Each end of an open HTD 3M belt, 15 mm wide, must be held so that it can't slip. This part holds it from the toothed side. It travels in a channel 17.8 mm wide; heights are from the channel's floor. The channel's lips end at 8.5. Above them there is room 34 mm wide.

The mating plate presses on the belt's back with a flat keel, 15 mm wide, at 5.6. Beside the keel its underside is at 11, free for 34 mm along the belt. Four M3 countersunk screws come down through it, on a pattern of 20 x 24 mm centred in that length; their tips reach 8.9. Between its teeth the belt is 1.18 mm thick.

A jammed motor pulls 262 N. The belt is changed now and then, so the threads see repeated use. 1,200 a year.

The belt should be held by its teeth, with pressure only to keep them seated. The part is a cradle with 11 round grooves at 3 mm pitch, so a jam puts 262 / 11 = 24 N on each tooth.

The cradle is 16.8 mm wide, 0.5 clear of the channel on each side, and its underside runs 1.5 above the floor. The belt lies in a 15.2 mm slot whose bottom is at 4.6. With the keel at 5.6, 1.0 mm is left for a belt of 1.18, so it is squeezed by about 0.2.

Those widths leave side walls of only 0.8 mm. The flanges, 32 wide, must fit between the lips and the plate, from 9 to 11, so the M3 threads have just four turns. Both call for steel. Free-cutting 11SMnPb30 mills cleanly, and blackening protects it indoors.

The length is 34 mm, all that the plate leaves free. The grooves are drilled across before the slot is milled, so the drill runs in solid metal.

The model, in FreeCAD:

```python
"""Belt clamp. A toothed cradle under the belt; four screws of its own draw it up against the mating plate's keel.

The channel's floor is at z = 35.
"""

import math
import FreeCAD as App
import Part
from FreeCAD import Vector

SIDES = (-1, 1)
BELT_PITCH = 3
BELT_LAND = 0.38
TEETH = 24
LEAD = TEETH * BELT_PITCH
PITCH_R = LEAD / (2 * math.pi)
PULLEY_R = PITCH_R - BELT_LAND
GROOVE_W = 2
GROOVE_DEPTH = 1.3
SHAFT_Z = 28.5
TUNNEL_Z = 44
FRONT_L = 10
REBATE_R = 3
WING_Z = 46
CLAMP_X, CLAMP_L, CLAMP_W = FRONT_L + REBATE_R, 34, 32
CRADLE_W, CRADLE_Z0, CRADLE_SLOT_W = 16.8, 36.5, 15.2  # runs 0.5 clear of the channel
LAND_Z = round(SHAFT_Z + PULLEY_R, 1)
GRIP_X, GRIP_TEETH = 2, 11
GRIP_Z = LAND_Z - GROOVE_DEPTH + GROOVE_W / 2
GRIPS = [-CLAMP_X - GRIP_X - k * BELT_PITCH for k in range(GRIP_TEETH)]
PINCH_M = 3
PINCH_PITCH = 20
PINCH_Y = 12
PINCHES = [(end * PINCH_PITCH / 2 - CLAMP_X - CLAMP_L / 2, side * PINCH_Y) for end in SIDES for side in SIDES]

half = [
    (CRADLE_W / 2, CRADLE_Z0),
    (CRADLE_W / 2, TUNNEL_Z),
    (CLAMP_W / 2, TUNNEL_Z),
    (CLAMP_W / 2, WING_Z),
    (CRADLE_SLOT_W / 2, WING_Z),
    (CRADLE_SLOT_W / 2, LAND_Z),
]
outline = half + [(-y, z) for y, z in reversed(half)]
points = [Vector(-CLAMP_X, y, z) for y, z in outline]
profile = Part.Face(Part.makePolygon(points + points[:1]))
part = profile.extrude(Vector(-CLAMP_L, 0, 0))

grooves = [
    Part.makeCylinder(GROOVE_W / 2, CRADLE_W, Vector(x, -CRADLE_W / 2, GRIP_Z), Vector(0, 1, 0))
    for x in GRIPS
]
holes = [
    Part.makeCylinder(PINCH_M / 2, WING_Z - TUNNEL_Z, Vector(x, y, TUNNEL_Z))
    for x, y in PINCHES
]

result = part.cut(grooves + holes)
Part.show(result)
```
